A laboratory robot's two-finger gripper needs a gripping surface on each aluminium finger, 200 a year in all. Measured from the fingertip, the finger offers a flat 38 mm long and 18 mm wide, with a fillet beyond it. Two M2 threaded holes, for a circuit board on the finger's outer side, come through the flat on its centreline, 5 and 37 mm from the tip; the board's screws end 1.6 mm below the flat. With the jaws closed, the two flats stand 56.6 mm apart and must hold a plate 54 mm wide by its 2 mm thick edges. Each finger presses with 100 N, 150 N at peak, and together they carry 1 kg by friction, indoors at 10 to 35 °C, on parts that may be lightly oiled.

The closed fingers leave (56.6 − 54) / 2 = 1.3 mm on each side of the plate. A pad 1.5 mm thick is squeezed by 0.2 mm there, so it grips before the jaws reach their end and takes up small errors in the plate.

Nitrile rubber stands the oil. At a friction of 0.5, two fingers at 100 N hold 100 N, ten times the weight of 1 kg. Oil will lower that, so the margin is useful.

The pad is 34 x 16 mm. It leaves 1 mm of the flat free along each side and can sit 1 mm back from the tip, clear of the fillet. Along its full length, the plate's edge presses on 34 × 2 = 68 mm², or 1.5 MPa at 100 N. Whether 0.2 mm of squeeze builds that full force on the plate is to be tested.

I cut it by laser from sheet, which needs no mould for 200 pieces. The corners have a 2 mm radius, so they are less likely to peel. There are no holes: the whole back is left for adhesive. Set 1 mm back from the tip, the pad covers the finger's first M2 hole and ends 1 mm short of the second. The hole takes only 3 mm² from the bond, but adhesive must be kept out of both threads.

CAD program (OpenSCAD, mm):

```openscad
// Finger pad.

$fn = 96;

RUBBER_W = 16;
RUBBER_L = 34;
RUBBER_T = 1.5;
CORNER_R = 2;

module rounded(w, h, r) {
    offset(r = r)
        square([w - 2 * r, h - 2 * r], center = true);
}

module finger_pad() {
    linear_extrude(height = RUBBER_T)
        rounded(RUBBER_W, RUBBER_L, CORNER_R);
}

finger_pad();
```
